Toy boxer, about 184 mm tall, built by a child from pressed-together pieces. It needs a breastplate for the left half of its chest, to give the flat torso a muscular front.

- Seat: a flat, upright chest face.
- Two holes go through that face, 2.2 mm at the mouth and narrowing by 0.6 degrees a side. The wall is 2.8 mm thick at the lower hole and 2.2 mm at the upper one, and the room behind it is free. Taking the lower hole as datum, the boxer's midline is 7 mm to the inside; the upper hole is 5 mm further out and 6 mm higher.
- The face ends 7 mm below the lower hole. From 3 mm outside that hole its edge climbs outward, through 9 mm out and 2 mm below, to 15 mm out and 6 mm above.
- Above the plate a collar stands 3.8 mm forward of the face. Its lower edge is 14 mm above the lower hole, falling to 11.2 mm at 7 mm out and 10.2 mm at 15.6 mm out. Toward the midline a throat rest, as far forward, begins 14.6 mm above the hole.
- A mirrored plate sits on the other side of the midline and must not touch this one.
- A rival's glove presses on it with about 2 N at the hardest push; it also gets dropped and handled.
- No glue or screws, and little weight.
- 60,000 a year.

This is a light cover that has to look solid, so it is a hollow ABS shell with walls of about 1.4 mm. It bulges some 10 mm from the chest and is open at the back. Its lower outer corner hangs up to 6 mm past the edge of the chest face, so the hollow can be seen from behind there. The mould parts at the seat and the ends lean in by 2 degrees, so the shell comes straight off its core.

Two pegs with crush ribs, 2.8 mm long, go into the holes, which have no floor to keep the rim off its seat. The pegs stand on stems, 3.8 mm across at the shell and 3.5 mm at the tip, that grow from the inside of the shell and end level with the rim. Solid stems that thick behind a 1.4 mm wall would leave sink marks in the show face, so each stem and its peg are one cross of two ribs, thinning from 0.8 mm at the shell to 0.5 mm at the peg's tip. The ends of the cross are the peg's four crush ribs. It has no round core, which would overhang the gaps between the ribs and lock the shell in the mould. With two pegs it can't turn.

The inner end starts 0.7 mm from the midline, which leaves 1.4 mm between the two plates. Along that edge the surface is raised by 0.35 mm and carries two mock rivets. A vent is cut near the outer end.

The model, in CadQuery:

```python
"""Left chest plate.

x runs outward from the boxer's midline, -y to its front, and z up from the floor. The lower hole's mouth is at (7, -12.5, 101).
"""

import math
import cadquery as cq

DRAFT = 1.0  # degrees on walls
PIN_DRAFT = 0.6  # degrees on pins and their holes, which taper alike
WALL = 1.4
PRESS = 0.09  # a peg's four crush ribs over its hole
SMALL_PEG = 2.2
CHEST_FACE = -12.5
CHEST_WALL = -10.3
PLATE_PEGS = [(7, 101), (12, 107)]


def contour(x, outline, r, inset):
    """A convex (y, z) outline at x, moved in by inset, with corner radius r where the sides leave room for it."""
    points = [cq.Vector(*p) for p in outline]
    corners = []
    for k, p in enumerate(points):
        before, after = p - points[k - 1], points[(k + 1) % len(points)] - p
        a, b = before.normalized(), after.normalized()
        tip = p + cq.Vector(a.y + b.y, -a.x - b.x) * (inset / (1 + a.dot(b)))
        half = a.getAngle(b) / 2
        radius = min(r, 0.45 * min(before.Length, after.Length) / math.tan(half))
        radius = max(radius - inset, 0.15)
        reach = radius * math.tan(half)
        middle = tip + (b - a).normalized() * (radius / math.cos(half) - radius)
        corners.append((tip - a * reach, middle, tip + b * reach))

    start, middle, end = corners[0]
    wire = cq.Workplane("YZ", origin=(x, 0, 0)).moveTo(start.x, start.y).threePointArc(middle, end)
    for start, middle, end in corners[1:]:
        wire = wire.lineTo(start.x, start.y).threePointArc(middle, end)
    return wire.close().val()


PLATE_ROWS = [(0.4, 92.6, -23.3, 114.6), (7, 92.4, -23.1, 113.4), (13.5, 93.6, -21.8, 111.6), (19.5, 96.4, -19.2, 110.9), (24.6, 99.6, -15.2, 110.4)]  # x, bottom, front, top


def plate_form(inset):
    def bulge(low, front, top):
        depth, high = front - CHEST_FACE, top - low
        return [(-6, low - 0.3), (CHEST_FACE + 0.12 * depth, low + 0.02 * high), (CHEST_FACE + 0.7 * depth, low + 0.23 * high), (front, low + 0.53 * high), (CHEST_FACE + 0.94 * depth, low + 0.8 * high), (CHEST_FACE + 0.62 * depth, top - 0.2), (-6, top + 0.2)]

    wires = [contour(x, bulge(*sizes), 9, inset) for x, *sizes in PLATE_ROWS]
    return cq.Workplane(obj=cq.Solid.makeLoft(wires))


def plate_ends(inner, outer):
    return (
        cq.Workplane("XZ", origin=((inner + outer) / 2, CHEST_FACE, 102.5))
        .rect(outer - inner, 35)
        .extrude(CHEST_FACE + 28, taper=2)
    )


def cross_peg(at):
    """A peg and its stem as one cross of two ribs, 0.8 thick at the shell's inside and 0.5 at the tip; its ends are the crush ribs."""
    (x, z), tip, half = at, CHEST_WALL + 0.6, 0.45
    root = cq.Workplane("ZX", origin=(x, -24, z))
    length = tip + 0.2 + 24
    cross = (
        root.rect(6, 2 * half).extrude(length, taper=0.8)
        .union(root.rect(2 * half, 6).extrude(length, taper=0.8))
    )

    # the round parts' seams lie between the ribs
    section = cq.Plane(origin=(x, 0, z), xDir=(1, 0, 1), normal=(-1, 0, 1))
    stem_root = 3.9 / 2
    stem_end = stem_root - (CHEST_FACE + 24) * math.tan(math.radians(DRAFT))
    stem = (
        cq.Workplane(section)
        .polyline([(0, -24), (stem_root, -24), (stem_end, CHEST_FACE), (0, CHEST_FACE)])
        .close()
        .revolve(360, (0, 0, 0), (0, 1, 0))
        .intersect(plate_form(WALL / 2))
    )
    lead_in = 0.3
    peg_root = (SMALL_PEG + PRESS) / 2
    peg_end = peg_root - (tip - lead_in - CHEST_FACE) * math.tan(math.radians(PIN_DRAFT))
    peg = (
        cq.Workplane(section)
        .polyline([
            (0, CHEST_FACE),
            (peg_root, CHEST_FACE),
            (peg_end, tip - lead_in),
            (peg_end - lead_in, tip),
            (0, tip),
        ])
        .close()
        .revolve(360, (0, 0, 0), (0, 1, 0))
    )
    return stem.union(peg).intersect(cross)


def make_left_chest_plate():
    breastplate = plate_form(0).intersect(plate_ends(0.9, 23.4))
    breastplate = breastplate.union(plate_form(-0.35).intersect(plate_ends(0.7, 5.2)))  # raised inner edge
    rivet = cq.Sketch().rect(1.8, 2.2).vertices().fillet(0.5)
    for z in (97.4, 110):  # mock rivets on it
        shank = (
            cq.Workplane("XZ", origin=(3.1, CHEST_FACE - 1, z))
            .placeSketch(rivet)
            .extrude(CHEST_FACE - 1 + 28, taper=DRAFT)
        )
        breastplate = breastplate.union(plate_form(-0.7).intersect(shank))
    breastplate = breastplate.cut(plate_form(WALL).intersect(plate_ends(2.3, 21.8)))
    for at in PLATE_PEGS:
        breastplate = breastplate.union(cross_peg(at))
    outline = (
        cq.Sketch()
        .polygon([(101.6, 18.6), (108.4, 18.6), (107.8, 21.3), (102.8, 21.3), (101.6, 18.6)])
        .vertices()
        .fillet(0.6)
    )
    vent = (
        cq.Workplane("ZX", origin=(0, -20, 0))
        .placeSketch(outline)
        .extrude(CHEST_FACE - 0.6 + 20, taper=DRAFT)
    )
    return breastplate.cut(vent)


result = make_left_chest_plate()
```
